- The seat for a rotating sensor turret on a vehicle's 5 mm aluminium deck.
- Datum: the turret's axis and the deck's top face.
- The turret's foot is 652 mm across. Twelve M10 screws come through it on a 590 mm circle, the first at 15°, and reach 19 mm below its underside.
- An O-ring in the foot seals on a band from 520 to 533 mm diameter.
- Cables and a drive hang through a 200 mm hole in the deck.
- Loads: a 70 kg turret at 3 g, or 2.1 kN, and 173 N m from a branch.
- Rain must not reach the hull. 40 needed yearly.

Five millimetres of deck would give an M10 screw only half a diameter of thread. A welded ring 20 mm thick gives the screws their full 19 mm and stiffens the deck under the seal. It is 5052 aluminium like the deck, laser cut, then drilled and tapped.

The 500 mm bore leaves 10 mm of face inside the O-ring's band. The outside, 656 mm, supports the whole rim of the foot and keeps 28 mm of metal outside each thread.

The twelve threads lie outside the seal. They go right through the ring, so water that creeps down a screw can spread between ring and deck toward the bore. The ring must therefore be welded to the deck all round its bore, without a break; that weld keeps the water out of the hull. The branch load adds only about 173 / (12 x 0.295 / 2) = 98 N to a screw; their number serves even pressure on the seal.

CAD program (CadQuery, mm):

```python
"""Turret ring."""

import cadquery as cq

RING_D = 656
RING_BORE = 500
RING_T = 20
RING_PCD = 590
RING_BOLTS = 12


def make_flat_ring(outside, bore, t, pcd, count, thread):
    """A flat ring that stands on z = 0, with evenly spaced holes, the first half a step from the x axis."""
    return (
        cq.Workplane("XY")
        .circle(outside / 2)
        .circle(bore / 2)
        .polarArray(pcd / 2, 180 / count, 360, count)
        .circle(thread / 2)
        .extrude(t)
    )


result = make_flat_ring(RING_D, RING_BORE, RING_T, RING_PCD, RING_BOLTS, 10)
```
